- Job: carry the radiator across the tail of a tracked robot's steel hull.
- Datum: the hull's centreline, on top of its floor; x to the left, z up.
- The hull's left wall is at x = 440. On the right, the side of a battery box is at x = -217. Both are steel and run down to the floor; the wall meets it in a bend of 10 mm inside radius.
- The radiator has two feet, at x = ±180 and z = 200, each with a 44 mm pad and an M10 thread from below. Two stays tie its top to the hull's tail plate, at z = 630, so that it can't rock on its feet.
- A water pipe of 114.3 mm runs fore and aft at x = 0, z = 113. Three 10 mm hoses pass at x = 130, 250 and 370, z = 105.
- Load: about 16 kg filled, shaken at up to 5 g, so 0.8 kN.
- Wet, oily engine bay.
- 30 a year.

The bearer has to span 657 mm, hold two feet 200 mm above the floor and let a large pipe through. An angle does this in one piece: an upright web that stands on the floor, and an 80 mm flange on top with the feet on its middle.

It is laser cut from 4.76 mm S355 and bent once, then welded to floor, wall and battery box. Each foot puts 0.4 kN about 40 mm from the web. That is 16 N m, or some 50 MPa over an 80 mm width of flange, so the flange needs no gussets.

The pipe gets a 116.3 mm hole, 1 mm clear all round. The hoses pass through 80 mm holes, wide enough for their end fittings; a fourth lies at x = -130. The feet have 11 mm holes for M10. Both lower corners are cut off by 20 mm; on the left this clears the bend at the foot of the hull's wall.

CAD program (CadQuery, mm):

```python
"""Radiator bearer. Here z counts from the ground, 265 below the top of the hull's floor; y = 0 is the web's front face, and +y points to the tail."""

import cadquery as cq

T5 = 4.76
BEND_R = {T5: 6}
CLEAR = {10: 11}


def grid(us, vs):
    return [(u, v) for u in us for v in vs]


def about(middle, half):
    return middle - half, middle + half


HULL_X = 440  # inner face of the side walls
FLOOR_Z = 265
DECK_Z = 480
CROSS_Y, CROSS_Z, CROSS_W = (1060, 1400, 1590), 465, 80  # crossmembers
MAIN_D = 114.3
ELBOW_R = 101.6
MAIN_Z = DECK_Z - ELBOW_R
ENGINE_FEET = grid(about(0, 180), [y + CROSS_W / 2 for y in CROSS_Y[:2]])
BATTERY_AT = (-310, 1632)
BATTERY = (175, 242, 190)
BAY_HALF = BATTERY[0] / 2 + 0.5


def holes(plane, centres, d, reach=25):
    return plane.pushPoints(centres).circle(d / 2).extrude(reach, both=True)


end = BATTERY_AT[0] + BAY_HALF + T5

member = (
    cq.Workplane("YZ", origin=(end, 0, 0))
    .polyline([
        (0, FLOOR_Z),
        (0, CROSS_Z),
        (CROSS_W, CROSS_Z),
        (CROSS_W, CROSS_Z - T5),
        (T5, CROSS_Z - T5),
        (T5, FLOOR_Z),
    ])
    .close()
    .extrude(HULL_X - end)
    .edges("|Y and <Z")
    .chamfer(20)
    .edges("|X and <Y and >Z")
    .fillet(BEND_R[T5] + T5)
    .edges(cq.selectors.NearestToPointSelector(((HULL_X + end) / 2, T5, CROSS_Z - T5)))
    .fillet(BEND_R[T5])
)
member = (
    member
    .cut(holes(cq.Workplane("XZ"), [(0, MAIN_Z)], MAIN_D + 2))
    .cut(holes(cq.Workplane("XZ"), [(x, 370) for x in (-370, -250, -130, 130, 250, 370) if x > end], 80))
    .cut(holes(cq.Workplane("XY", origin=(0, 0, CROSS_Z)), [(x, CROSS_W / 2) for x, _ in ENGINE_FEET[::2]], CLEAR[10]))
)

result = member
```
